- Lets the cook push and turn a gas tap, and shows its setting against marks 31 mm from the axis. Distances are from the control panel's face.
- Spindle: 6 mm with a flat, 4.6 across the flat, ending at 18. It moves in by 3 and turns up to 200 degrees.
- A bought spring clip of 0.4 mm strip, 7 mm long, sits round the spindle from 6 to 13 and bites into what surrounds it.
- Bezel round the knob: rim 8 high; its well has a floor at 1.8 and is at least 38.5 mm wide.
- The next knob's axis is 65 mm away.
- It sits above a hot oven door, is handled with wet or greasy fingers, and pulls off for cleaning.
- 300,000 a year.

At 300,000 a year this is an injection moulding. PBT with 30% glass keeps its stiffness in the warmth above the oven door.

The skirt is 37 mm across, which leaves 0.75 mm to the bezel's well at its narrowest. It starts 6 mm from the panel: pushed in by 3, it still clears the well's floor by 1.2 mm. At rest the bezel's rim hides its lower edge, so the parting line and gate go there.

A bar 7 mm wide, 30 long and 6 high gives wet fingers a hold, and a sunk pointer on it shows the setting.

Inside, a hub 10.4 mm across has a D-shaped bore with 0.2 mm of play. Its first 7 mm are wider, to seat the clip. The bore ends at 18, so a push bears on the spindle's end. The space round the hub and the grip bar are cored out, to avoid thick sections that sink.

The part in OpenSCAD (millimetres):

```openscad
// Knob.

$fn = 96;
eps = 0.01;

KNOB_D = 37;
KNOB_Z0 = 6;
KNOB_Z1 = 22;
GRIP_W = 7;
GRIP_H = 6;

// standard 6 mm D spindle and its spring clip
SPINDLE_D = 6;
SPINDLE_FLAT = 4.6;
SPINDLE_OUT = 18;
CLIP_T = 0.4;
CLIP_L = 7;

top = KNOB_Z1 + GRIP_H;
hub = 5.2;
taper = 5;

core_h = KNOB_Z1 - KNOB_Z0 - 2;
draft = core_h * tan(3);
pocket_h = top - 2 - SPINDLE_OUT;

// The standard 6 mm D spindle where the knob begins, grown all round.
module spindle_section(grow, h, taper = 0) {
    r = SPINDLE_D / 2 + grow;
    flat = SPINDLE_FLAT - SPINDLE_D / 2 + grow;
    inset = h * tan(taper);
    translate([0, 0, KNOB_Z0])
        intersection() {
            translate([0, 0, -eps])
                cylinder(h = h + eps, r1 = r, r2 = r - inset);
            rotate([90, 0, 0])
                linear_extrude(4 * r, center = true)
                    polygon([
                        [-2 * r, -1],
                        [flat, -1],
                        [flat, 0],
                        [flat - inset, h],
                        [flat - inset, h + 1],
                        [-2 * r, h + 1]
                    ]);
        }
}

// Tapered round boss with a filleted top edge.
module boss(r, h, fillet) {
    x = r - h * tan(taper) - fillet / tan((90 + taper) / 2);
    steps = 24;
    rotate_extrude()
        polygon(concat(
            [[0, 0], [r, 0]],
            [for (i = [0:steps])
                let (a = taper + (90 - taper) * i / steps)
                [x + fillet * cos(a), h - fillet + fillet * sin(a)]],
            [[0, h]]
        ));
}

module grip() {
    translate([0, 0, KNOB_Z1 - eps])
        hull()
            for (s = [-1, 1])
                translate([0, s * (KNOB_D - 7 - GRIP_W) / 2, 0])
                    boss(GRIP_W / 2 + eps * tan(taper), GRIP_H + eps, 1.2);
}

module core() {
    translate([0, 0, KNOB_Z0])
        rotate_extrude()
            polygon([
                [hub, -eps],
                [KNOB_D / 2 - 2, -eps],
                [KNOB_D / 2 - 2, 0],
                [KNOB_D / 2 - 2 - draft, core_h],
                [hub + draft, core_h],
                [hub, 0]
            ]);
}

module pocket() {
    translate([0, 0, SPINDLE_OUT - eps])
        cylinder(h = pocket_h + eps, r1 = 1.4, r2 = 1.4 - pocket_h * tan(1));
}

difference() {
    union() {
        translate([0, 0, KNOB_Z0])
            boss(KNOB_D / 2, KNOB_Z1 - KNOB_Z0, 2);
        grip();
    }

    // cored out round the hub
    core();

    spindle_section(CLIP_T, CLIP_L); // seat of the spring clip
    spindle_section(0.2, SPINDLE_OUT - KNOB_Z0, 0.6);

    // pockets core the grip
    pocket();
    for (y = [-hub - 4.5, hub + 4.5])
        hull()
            for (s = [-1, 1])
                translate([0, y + s * (7 - 2.8) / 2, 0])
                    pocket();

    // pointer
    translate([0, 0, top - 0.4])
        linear_extrude(0.4 + eps)
            polygon([[-1.5, 4], [1.5, 4], [0, 12.5]]);
}
```
